The lower body carries the whole folding toy quadcopter; 200,000 a year, dry use. Datum: ground and centreline, nose toward −y.

Upper body: seam z 32.2, 33.1 ahead of y −38; half outline (10,−48.8) (20.2,−39) (21.3,−11.5) (17.8,−3) (17.8,20) (16.6,36) (14.8,48.5) (6.8,51.6).

Arms, 7 high: hinges x ±30, y −31.5 and 39.5; undersides z 25 and 28.4; bore 3.7, root radius 5.5. Left headings from +x: 67.6 to −34.4°, −93.3 to 30.7°. Root notches, 0.35 deep: 180±51° (rear ±62°) round. A dog, radius 3.7–5.1, hangs 1.95 below, its stop face 192° (rear −192°) round from the arm; 10 N acts 27.5 out. Pivot screws: 1.4×6, from above, heads seated in the upper body at z 33.9 and 37.3.

Battery holder: 1.2 screws, (±13.4,16.5,25.5). Wi-Fi board: (±11.6,−16.4,23.2). Camera bezel: 9.8 round, (0,−44.2,20.8), dipping 30°; its two ears, 1.1 thick and out to x ±6.2, rest on this part. Lenses: 11.2×7.2, on the cheeks, z 25.9.

Hatchway: 22.2 wide, y −12 to 38; 3-long hooks to x ±12.3 at y −6, 7, 20, 33 slide 3.3 aft. The hatch's catch, 7 wide and 0.6 high, clicks into the belly at y 44.

The hinges decide this part. At each one a 3.5 mm post fills the arm's 3.7 mm bore and stands on a wider collar. A web ties it to the lug, the body wall and the belly. It takes the pivot screw in a 1.1 mm pilot from above. The collar is hollow from below, but the post stays solid for 2.4 mm under the pilot: a lump 3.5 mm thick, which can sink or hold voids at the loaded root. Before the mould is cut, the hollow must go on up as a 1.2 mm hole to z 26.3 (rear 29.7), 1 mm short of the pilot.

The 10 N push is 275 N mm about the hinge, or 62 N on the dog at radius 4.4. A curved block on the lug's floor meets the dog end on, over 2.3 mm², at about 27 MPa. A sprung finger beside each root clicks into the notches, so no separate spring is needed.

I mould it in ABS with 0.95 mm walls. The nose leans, so the camera and lens windows form where the mould's halves shut, without slides. Holes in the lug floors let the mould reach the fingers' noses. Gaps beside the hatchway let the hooks pass before the hatch slides shut.

CAD program (build123d, mm):

```python
"""Lower shell."""

from math import atan2, cos, degrees, hypot, radians, sin, tan
from build123d import *

WALL = 0.95
PLATE = 1.05
DRAFT = 1
PIN_DRAFT = 0.6
SHUT_OFF = 3  # degrees on edges along which the mould's halves shut on each other
COVE, RIB_COVE = 0.5, 0.3  # the shells' inside corners: between walls, and at the roots of ribs
BELLY = 17.5
FLOOR = BELLY + WALL
SPLIT, NOSE_SPLIT, SPLIT_STEP_Y = 32.2, 33.1, -38  # where the two shells meet
BELT = [(10, -48.8), (20.2, -39), (21.3, -11.5), (17.8, -3), (17.8, 20), (16.6, 36), (14.8, 48.5), (6.8, 51.6)]  # half plan at NOSE_SPLIT
TUCK = [5.4, 4.1, 0.5, 0.5, 0.5, 0.5, 0.5, 1.5, 1.5]  # how far each facet draws in down to the belly, nose to tail
PEG_D = 1.5
CAMERA_AT, CAMERA_DIP = (0, -44.2, 20.8), 30
BEZEL_D = 9.8
BEZEL_L = 6
EAR_X = 6.2
EAR_T = 1.1
EYE_ALONG, EYE_Z = 7.7, 25.9  # along the cheek from the nose's corner
EYE_L = 11.2
EYE_H = 7.2
EYE_END_H = 4.4
GLUE_GAP = 0.05
HINGE_X = 30
HINGE_Y = {"front": -31.5, "rear": 39.5}
LIFT = {"front": 0, "rear": 3.4}  # the rear hinges stand higher
FOLDED = {"front": 67.6, "rear": -93.3}  # heading of the arm
SWING = {"front": -102, "rear": 124}  # to the open stop
LUG_EDGES = {"front": (-31, -34), "rear": (42, 17)}  # headings of the lug's front and rear edge
LUG_R, LUG_INSET, LUG_BOTTOM, LUG_TOP, LUG_ROUND = 7.3, 0.7, 21.8, 35.4, 1.8
FORK_BOTTOM = 24.4
FORK_REACH = 17
POST_D = 3.5
HUB_D = 5.6
POST_TOP = 32.9
WEB_REACH, TAB_Y = {"front": 17, "rear": 20}, 11
RECESS_DEPTH = 1.5
FINGER_T, FINGER_GAP, FINGER_TOP, FINGER_FLARE, FINGER_TURN = 1.3, 0.3, 31, 0.35, 12  # detent finger
FINGER_FOOT_W, FINGER_TIP_W, FINGER_EDGE = 5.4, 2.6, 0.9
NOSE_EDGE, NOSE_W, NOSE_REACH = 0.6, 1.4, 0.9
NOSE_Z, NOSE_PRELOAD = 30, 0.15  # the nose is drawn this far into its notch
BUTTRESS_FROM, BUTTRESS_TO = 35, 97  # degrees round the hinge from the open arm
DOG_R, DOG_T, DOG_GAP = 5.1, 1.4, 0.3  # the open stop: a dog under the arm's root and a block on the lug's floor
DOG_FROM, DOG_SPAN = 192, 70  # degrees round the root from the arm
NOTCH_DEPTH, NOTCH_LAND, NOTCH_FLANK = 0.35, 0.3, 45
ARM_BOTTOM = 25
ARM_SEAM = 28.5
ROOT_R, ARM_END_R, ARM_BEVEL = 5.5, 4.6, 0.6
ARM_END_X = 19.5
CELL_Y = 16.5
BAY_W = 19.8
BAY_H = 8
HATCH_FRONT, HATCH_REAR, HATCH_GAP, HATCH_LAP = -12, 38, 0.15, 1.2
HATCH_W = BAY_W + 2 * (PLATE + HATCH_GAP)
HOOK_Y = (-6, 7, 20, 33)
HOOK_L = 3
HATCH_SLIDE = 3.3
CLICK_Y, CLICK_W, CLICK_H, CLICK_LAND, CLICK_PRELOAD = 44, 9, 0.6, 0.3, 0.25  # the hatch's detent, flanks of 45 degrees
HOLDER_TOP = BELLY + BAY_H + WALL
HOLDER_SCREW = (13.4, CELL_Y)
BOARD_T = 0.8
WIFI_L = 20
WIFI_Y = -24
WIFI_Z = 23.2
WIFI_SCREW = (11.6, -16.4)
SMALL_SCREW_L = 4
SMALL_PILOT = 0.95
BOSS_D = 2.8
PIVOT_SCREW_L = 6
PIVOT_PILOT = 1.1
TIP_ROOM = 0.6  # under every screw
ENDS, SIDES = ("front", "rear"), (1, -1)


def polar(r, angle, about=(0, 0)):
    return about[0] + r * cos(radians(angle)), about[1] + r * sin(radians(angle))


def lean(height, draft=DRAFT):
    return abs(height) * tan(radians(draft))


def both_sides(half):
    return [*half, *((-x, y) for x, y in reversed(half))]


def rectangle(x0, x1, y0, y1):
    return [(x0, y0), (x1, y0), (x1, y1), (x0, y1)]


def inset(points, by):
    """An anticlockwise polygon with its edges moved inward; edge k ends at point k."""
    by = by if isinstance(by, list) else [by] * len(points)
    lines = []
    for k, (x, y) in enumerate(points):
        dx, dy = x - points[k - 1][0], y - points[k - 1][1]
        a, b = -dy / hypot(dx, dy), dx / hypot(dx, dy)
        lines.append((a, b, a * x + b * y + by[k]))
    return [((c * e - b * f) / (a * e - b * d), (a * f - c * d) / (a * e - b * d)) for (a, b, c), (d, e, f) in zip(lines, lines[1:] + lines[:1])]


def between(lower, z0, upper, z1):
    """The flat-sided solid between two polygons with parallel edges."""
    a, b = ([(x, y, z) for x, y in points] for points, z in ((lower, z0), (upper, z1)))
    facets = [a, b, *([a[k - 1], a[k], b[k], b[k - 1]] for k in range(len(a)))]
    return Solid(Shell([Face(Wire.make_polygon(corners)) for corners in facets]))


def slab(points, z0, z1, draft=0):
    """A polygon at z0 drawn to z1, narrowing by the draft."""
    return between(points, z0, inset(points, lean(z1 - z0, abs(draft)) * (1 if draft > 0 else -1)), z1)


def pin(at, z0, z1, d, draft=PIN_DRAFT):
    """A round pin of diameter d at z0, drawn to z1."""
    base = Plane((*at, z0), x_dir=(1, 0, 0), z_dir=(0, 0, z1 - z0))
    if not draft:
        return Solid.make_cylinder(d / 2, abs(z1 - z0), base)
    return Solid.make_cone(d / 2, d / 2 - (z1 - z0) * (1 if z1 > z0 else -1) * tan(radians(draft)), abs(z1 - z0), base)


def turned(profile, angle=360):
    return Solid.revolve(Face(Wire.make_polygon([(r, 0, z) for r, z in profile])), angle, Axis.Z)


def across(profile, x0, x1):
    """A (y, z) polygon drawn along x."""
    return Solid.extrude(Face(Wire.make_polygon([(x0, y, z) for y, z in profile])), (x1 - x0, 0, 0))


def pair(*shapes):
    return [copy for shape in shapes for copy in (shape, shape.mirror(Plane.YZ))]


def below_split(reach=90):
    """All that lies under the seam between the shells."""
    half = BELT[2][0]
    nose = across([(-reach, SPLIT), (SPLIT_STEP_Y + 0.5, SPLIT), (SPLIT_STEP_Y, NOSE_SPLIT), (-reach, NOSE_SPLIT)], -half, half)
    return slab(rectangle(-reach, reach, -reach, reach), 0, SPLIT) + nose


def tub(wall=0):
    """The faceted lower body, or the room behind a wall."""
    depth, tucks, top = NOSE_SPLIT - BELLY, TUCK + TUCK[-2:0:-1], NOSE_SPLIT + 1 + wall
    at = lambda z: inset(both_sides(BELT), [(t * (NOSE_SPLIT - z) + wall * hypot(t, depth)) / depth for t in tucks])
    return between(at(BELLY + wall), BELLY + wall, at(top), top)


def tub_room():
    """The room in the lower shell, rounded along its floor and between its facets."""
    room = tub(WALL)
    return room.fillet(COVE, room.edges() - room.edges().group_by(Axis.Z)[-1])


def hinge_at(end):
    return HINGE_X, HINGE_Y[end]


def lug(end, z0, z1, wall=0):
    """One half of a hinge lug, from the seam at z0 to its rounded face at z1; with a wall, the room inside."""
    upper, (fore, aft), centre = z1 > z0, LUG_EDGES[end], (HINGE_X - LUG_INSET, HINGE_Y[end])
    start, r = z0 - 0.5 - wall, LUG_R - wall + lean(0.5 + wall)
    a, b = polar(r, fore - 90, centre), polar(r, aft + 90, centre)
    inner = [(13, p[1] + (13 - p[0]) * tan(radians(heading))) for p, heading in ((b, aft), (a, fore))]
    corners = [Vector(*p, start) for p in (b, *inner, a)]
    arc = Edge.make_three_point_arc(corners[-1], (*polar(r, 0, centre), start), corners[0])
    plan = Face(Wire([arc, *(Edge.make_line(p, q) for p, q in zip(corners, corners[1:]))]))
    block = Solid.extrude_taper(plan if plan.normal_at().Z > 0 else -plan, (0, 0, abs(z1 - z0) + 0.5), DRAFT)
    block = block.fillet((LUG_ROUND if upper else 1.3) - wall, [e for e in block.edges().group_by(Axis.Z)[-1] if e.center().X > 14])
    return block if upper else block.mirror(Plane.XY.offset(z0))


def with_lugs(body, face):
    """The body with its four lugs, each blended in at its root. A rear lug spans three facets, whose blends meet in mitres."""

    def blend(base, lugs):
        joined = (base + lugs).solid()
        ends = lambda edge: [(v.Z - SPLIT) / (face - SPLIT) for v in edge.vertices()]
        return joined.fillet(COVE, [edge for edge in new_edges(base, *lugs, combined=joined) if max(ends(edge)) > 0])

    front, rear = (lug(end, SPLIT, face + LIFT[end]) for end in ENDS)
    box = rear.bounding_box()
    root = slab(rectangle(box.min.X, box.max.X + 1, box.min.Y, box.max.Y), box.min.Z - 1, box.max.Z + 1)
    for facet in body.faces().filter_by(lambda f: f.normal_at().X > 0.9 and f.center().Y > 0):
        root &= blend(Plane(facet) * slab(rectangle(-60, 60, -60, 60), -8, 0), [rear])
    return blend(body, pair(front)) + pair(root.solid())


def fork(end, z0, z1):
    """The gap that the arm sweeps through its lug. One flank stops it folded; the other backs the dog when it is open."""
    centre, (first, last) = hinge_at(end), sorted((FOLDED[end], FOLDED[end] + SWING[end]))
    taper = degrees(atan2(ROOT_R - ARM_END_R, ARM_END_X))
    a, b = polar(ROOT_R, first - 90, centre), polar(ROOT_R, last + 90, centre)
    far = [polar(FORK_REACH + 2, first + (last - first) * k / 2, centre) for k in range(3)]
    plan = [a, polar(FORK_REACH, first + taper, a), *far, polar(FORK_REACH, last - taper, b), b, centre]
    side = ARM_SEAM - ARM_BOTTOM - ARM_BEVEL  # the arm meets a flank at this end of its side, next to the lug's floor or roof
    return slab(inset(plan, lean(side) + lean(abs(ARM_SEAM + LIFT[end] - z0) - side, SHUT_OFF) - 0.02), z0, z1, -SHUT_OFF)


def sector(at, first, last, z0, z1, draft=0):
    """A wedge about a point, wider than a lug, between two headings."""
    first, last = sorted((first, last))
    return slab([at, *(polar(2 * LUG_R, first + (last - first) * k / 2, at) for k in range(3))], z0, z1, draft)


def web(end):
    """Ties the hinge post to the lug's floor, the body's wall and the belly."""
    rib = Location(hinge_at(end), 180 + sum(LUG_EDGES[end]) / 2) * slab(rectangle(HUB_D / 2 - 0.6, WEB_REACH[end], -WALL / 2, WALL / 2), FORK_BOTTOM + LIFT[end] - 0.1, BELLY, -PIN_DRAFT)
    return rib & (tub(WALL / 2) + lug(end, SPLIT, LUG_BOTTOM + LIFT[end], WALL / 2))


def hinge_post(end):
    at, shoulder = hinge_at(end), ARM_BOTTOM + LIFT[end] - 0.1
    post = pin(at, shoulder, POST_TOP + LIFT[end], POST_D, DRAFT)
    return post.chamfer(0.2, None, post.edges().group_by(Axis.Z)[-1]) + pin(at, LUG_BOTTOM + LIFT[end] + WALL / 2, shoulder, HUB_D - 0.2)


def buttress(end):
    """Fills the lug behind the open stop, up to the arm's root."""
    centre, foot, way = hinge_at(end), LUG_BOTTOM + LIFT[end] + WALL / 2, (1 if SWING[end] > 0 else -1)
    wedge = sector(centre, *(FOLDED[end] + SWING[end] + way * turn for turn in (BUTTRESS_FROM, BUTTRESS_TO)), foot, SPLIT, DRAFT)
    return (wedge & lug(end, SPLIT, LUG_BOTTOM + LIFT[end], WALL / 3)) - pin(centre, foot - 1, SPLIT, 2 * (ROOT_R + FINGER_GAP) - 0.1, -DRAFT)


def stop_arc(first, last, z0, z1):
    """A curved rib round the hinge's axis, from its root at z0."""
    ring = pin((0, 0), z0, z1, 2 * DOG_R) - pin((0, 0), z0, z1, 2 * (DOG_R - DOG_T), -PIN_DRAFT)
    return ring & sector((0, 0), first, last, z0, z1, PIN_DRAFT)


def stop_block(end):
    """The open arm's dog meets it end on, beside the web."""
    way = 1 if SWING[end] > 0 else -1
    block = stop_arc(-way * DOG_FROM, way * (DOG_SPAN - DOG_FROM), LUG_BOTTOM + WALL / 2, ARM_BOTTOM - DOG_GAP)
    return Location((*hinge_at(end), LIFT[end]), FOLDED[end] + SWING[end]) * block


def detent_place(end):
    """On the hinge's axis, with x toward the detent finger: opposite the middle of the arm's swing."""
    return Location((*hinge_at(end), LIFT[end]), FOLDED[end] + SWING[end] / 2 + 180)


def vee(reach, land=NOTCH_LAND, floor=ROOT_R - NOTCH_DEPTH):
    """Plan of a detent notch on +x, from its floor out to a radius."""
    mouth = land / 2 + (reach - floor) / tan(radians(NOTCH_FLANK))
    return [(floor, land / 2), (floor, -land / 2), (reach, -mouth), (reach, mouth)]


def finger_face(end):
    """On the finger's face behind its nose. The leaf is turned away from the lug's wall."""
    return Location((ROOT_R + FINGER_GAP, 0), FINGER_TURN if SWING[end] > 0 else -FINGER_TURN)


def finger_span(end, edge, width):
    """Across the finger, from its edge beside the nose."""
    way = 1 if SWING[end] > 0 else -1
    return sorted((-way * edge, way * (width - edge)))


def detent_finger(end):
    """A leaf that tapers both ways from a flared foot. It rides the root with about 3 N at under 1 % strain, and holds the arm open with about 40 mN m; a throttle step asks 5."""
    floor, top, clear = LUG_BOTTOM + WALL, FINGER_TOP, 0.05
    taper = lean(top - floor, PIN_DRAFT)
    foot = rectangle(-taper, FINGER_T - taper, *finger_span(end, FINGER_EDGE + taper, FINGER_FOOT_W))
    leaf = between(foot, floor - WALL / 2, rectangle(0, PLATE, *finger_span(end, FINGER_EDGE, FINGER_TIP_W)), top)
    flare = between(inset(foot, -FINGER_FLARE - 0.1), floor - 0.1, inset(foot, 0.1), floor + FINGER_FLARE + 0.1)
    point_x = ROOT_R - NOTCH_DEPTH + clear - NOSE_PRELOAD
    nose = slab(vee(ROOT_R + 1, NOTCH_LAND + 2 * clear / tan(radians(NOTCH_FLANK)), point_x), NOSE_Z, top) & finger_face(end) * slab(rectangle(-NOSE_REACH, 0.1, *finger_span(end, NOSE_EDGE, NOSE_W)), NOSE_Z, top)
    lead_in = turned([(0, top - 0.3), (point_x - 0.05, top - 0.3), (point_x + 0.3, top), (0, top)])
    return finger_face(end) * leaf + (finger_face(end) * flare - detent_window(end, NOSE_Z)) + (nose - lead_in)


def detent_window(end, top):
    """The hole in the lug's floor through which the mould reaches the finger's nose."""
    at = lambda z: inset(rectangle(-NOSE_REACH, 0.04, *finger_span(end, NOSE_EDGE, NOSE_W)), [-lean(NOSE_Z - z, draft) for draft in (SHUT_OFF, SHUT_OFF, DRAFT, SHUT_OFF)])
    return finger_face(end) * between(at(LUG_BOTTOM - 1), LUG_BOTTOM - 1, at(top), top)


def camera_plane():
    return Plane(CAMERA_AT, x_dir=(1, 0, 0), z_dir=(0, -cos(radians(CAMERA_DIP)), -sin(radians(CAMERA_DIP))))


def eye_plane(side):
    """On the cheek's outer face at the eye's middle, z outward."""
    corner, along = Vector(*BELT[0], NOSE_SPLIT), (Vector(*BELT[1]) - Vector(*BELT[0])).normalized()
    down = Vector(-along.Y * TUCK[1], along.X * TUCK[1], BELLY - NOSE_SPLIT)
    middle = corner + along * EYE_ALONG + down * ((NOSE_SPLIT - EYE_Z) / (NOSE_SPLIT - BELLY))
    flip = lambda v: Vector(side * v.X, v.Y, v.Z)
    return Plane(flip(middle), x_dir=flip(along) * side, z_dir=flip(down.cross(along)))


def eye_outline(z, grow=0, grow_ends=None):
    x, mid, end = EYE_L / 2 + (grow if grow_ends is None else grow_ends), EYE_H / 2 + grow, EYE_END_H / 2 + grow
    edges = []
    for s in SIDES:
        edges += [Edge.make_three_point_arc((s * x, s * end, z), (0, s * mid, z), (-s * x, s * end, z)), Edge.make_line((-s * x, s * end, z), (-s * x, -s * end, z))]
    face = Face(Wire(edges))
    return face.fillet_2d(0.9, face.vertices()).outer_wire()


def eye_window(side, reach=1):
    return eye_plane(side) * Solid.make_loft([eye_outline(-WALL - 0.05, GLUE_GAP), eye_outline(reach, GLUE_GAP + lean(reach + WALL + 0.05))], ruled=True)


def camera_window(reach=2):
    return camera_plane() * pin((0, 0), -4.5, reach, BEZEL_D + GLUE_GAP, -PIN_DRAFT)


def camera_saddle():
    """An ear of the bezel lies on it, which keeps the camera level."""
    rear, front = (camera_plane().from_local_coords((0, -EAR_T / 2 - GLUE_GAP / 2, z)) for z in (0.5 - BEZEL_L, 0))
    side = across([(front.Y, BELLY), (rear.Y + lean(rear.Z - BELLY), BELLY), (rear.Y, rear.Z), (front.Y, front.Z)], 0, 2 * EAR_X)
    return side & slab(rectangle(EAR_X - 1.05, EAR_X + 0.05, BELT[0][1], WIFI_Y), FLOOR - WALL / 2, SPLIT, PIN_DRAFT) & tub(WALL / 2)


hinges = [(end, hinge_at(end), LIFT[end]) for end in ENDS]
bosses = [(HOLDER_SCREW, HOLDER_TOP - WALL), (WIFI_SCREW, WIFI_Z)]
with BuildPart() as shell:
    add(with_lugs(tub(), LUG_BOTTOM))
    add(below_split(), mode=Mode.INTERSECT)
    add([tub_room(), *pair(*(lug(end, SPLIT, LUG_BOTTOM + lift, WALL) for end, _, lift in hinges))], mode=Mode.SUBTRACT)
    add(pair(*(buttress(end) for end in ENDS)))
    fillet(shell.edges(Select.NEW).filter_by(lambda e: all(abs(v.X) < HINGE_X - ROOT_R / 2 for v in e.vertices())), RIB_COVE)
    add(pair(*(fork(end, FORK_BOTTOM + lift, NOSE_SPLIT + 1) for end, _, lift in hinges)), mode=Mode.SUBTRACT)
    add([camera_window(), *(eye_window(side) for side in SIDES)], mode=Mode.SUBTRACT)
    # hatchway with a gap for each hook and a slot for the detent, cooling slots and the windows under the fingers
    with BuildSketch(Plane.XY.offset(BELLY)):
        Polygon(*rectangle(-HATCH_W / 2, HATCH_W / 2, HATCH_FRONT, HATCH_REAR), align=None)
        with Locations(*((0, y + HATCH_SLIDE) for y in HOOK_Y)):
            Rectangle(HATCH_W + 2 * (HATCH_LAP + HATCH_GAP), HOOK_L + 2 * HATCH_GAP)
        with Locations((0, CLICK_Y + CLICK_LAND / 2 + CLICK_H - CLICK_PRELOAD)):
            Rectangle(CLICK_W - 1, 1.8, align=(Align.CENTER, Align.MAX))
        with Locations((0, WIFI_Y - 1)), GridLocations(3.4, 0, 6, 1):
            SlotOverall(19, 2.2, rotation=90)
    extrude(amount=WALL, mode=Mode.SUBTRACT)
    add(pair(*(detent_place(end) * detent_window(end, LUG_BOTTOM + WALL + 0.1) for end in ENDS)), mode=Mode.SUBTRACT)
    # hinge posts on their thrust collars, their webs, the stop blocks and the detent fingers
    for feature in (hinge_post, web):
        add(pair(*(feature(end) for end in ENDS)))
        fillet(shell.edges(Select.NEW), RIB_COVE)
    add(pair(*(stop_block(end) for end in ENDS)))
    add(pair(*(detent_place(end) * detent_finger(end) for end in ENDS)))
    # two ribs rise into the upper shell and keep the seam flush
    wall = BELT[3][0] - WALL
    add(pair(slab(rectangle(wall - 1.4, wall + 1, TAB_Y - 0.5, TAB_Y + 0.5), SPLIT, BELLY, -PIN_DRAFT) & tub(WALL / 2)))
    fillet(shell.edges(Select.NEW), RIB_COVE)
    add(pair(slab(rectangle(wall - 1.4, wall - 0.1, TAB_Y - 0.5, TAB_Y + 0.5), SPLIT, SPLIT + 1.5, 3)))
    # saddles for the camera; bosses for the holder and the Wi-Fi board
    rest = pin((WIFI_SCREW[0], WIFI_Y - WIFI_L / 2 + 2), WIFI_Z, FLOOR - WALL / 2, PEG_D, -PIN_DRAFT)
    add(pair(camera_saddle(), rest, *(pin(at, top, FLOOR - WALL / 2, BOSS_D, -DRAFT) for at, top in bosses)))
    pilots = [pin(at, top, top - SMALL_SCREW_L + BOARD_T - TIP_ROOM, SMALL_PILOT) for at, top in bosses]
    pilots += [pin(at, POST_TOP + lift, LUG_TOP + lift - RECESS_DEPTH - PIVOT_SCREW_L - TIP_ROOM, PIVOT_PILOT) for _, at, lift in hinges]
    hollows = [pin(at, LUG_BOTTOM + lift, ARM_BOTTOM + lift - 1.1, HUB_D - 2.2) for _, at, lift in hinges]
    add(pair(*pilots, *hollows), mode=Mode.SUBTRACT)

result = shell.part
```
